A glue feeder presses silicone out of a cartridge with compressed air. This part is the wall of its pressure chamber, joined for good to a flat steel floor and closed by a hinged lid.

Datum: the chamber's axis, on the floor.

- Cartridge 117 mm in diameter, spout mouth at 286 mm. The lid needs the mouth 4 mm below the rim.
- The lid's flat gasket covers diameters 113 to 133 and must overlap the rim by at least 2 mm inside and out.
- Steel brackets for hinge and bolt at left and right, pins 79 mm from the axis and 246 mm high. Each pulls upward with 4.4 kN.
- Threaded sockets, 14 mm in diameter: air at the rear, 228 mm high; drain at the front, 13 mm high.
- 7 bar at most; pressure times volume under 50 bar-litres.
- 300 a year.

A seamless steel tube is already the right shape and welds to floor, brackets and sockets. I saw it from 127 x 4 mm S235 and grind the rim flat for the gasket.

The bore of 119 mm gives the cartridge 1 mm all round, enough for air to pass. That is the nominal size: with the usual mill tolerances, 1% on the diameter and 12.5% on the wall, the bore can shrink to 125.7 - 2 x 4.5 = 116.7 mm, and the cartridge would not go in. So I order the tube with a bore of at least 118 mm, which still leaves 0.5 mm all round for the air. The rim covers diameters 119 to 127, so the gasket overlaps it by 3 mm on each side. A length of 290 mm puts the rim 4 mm above the spout.

At 7 bar the hoop stress is 0.7 x 119/(2 x 4) = 10 MPa. The volume is 3.2 litres, so 22.6 bar-litres.

The 4 mm wall is there for welding and for the brackets, not for the pressure. Their pins pull 15.5 mm outside the wall and bend it locally; that has to be shown by a proof test. The two 14 mm holes are drilled through one wall each, and the sockets are welded into them.

The model, in CadQuery:

```python
"""Barrel. Its axis is z, and the chamber's floor lies at z = 42, not at 0; the front is toward -y."""

import cadquery as cq

PLATFORM_Z = 42
BARREL_D, BARREL_WALL, BARREL_TOP = 127, 4, 332
SOCKET_D = 14
DRAIN_Z = 55
AIR_PORT_Z = 270
PORTS = [(-1, DRAIN_Z), (1, AIR_PORT_Z)]

barrel = (
    cq.Workplane("XY", origin=(0, 0, PLATFORM_Z))
    .circle(BARREL_D / 2)
    .circle(BARREL_D / 2 - BARREL_WALL)
    .extrude(BARREL_TOP - PLATFORM_Z)
)
for s, z in PORTS:
    socket = (
        cq.Workplane("XZ", origin=(0, s * BARREL_D / 2, z))
        .circle(SOCKET_D / 2)
        .extrude(s * 2 * BARREL_WALL)
    )
    barrel = barrel.cut(socket)

result = barrel
```
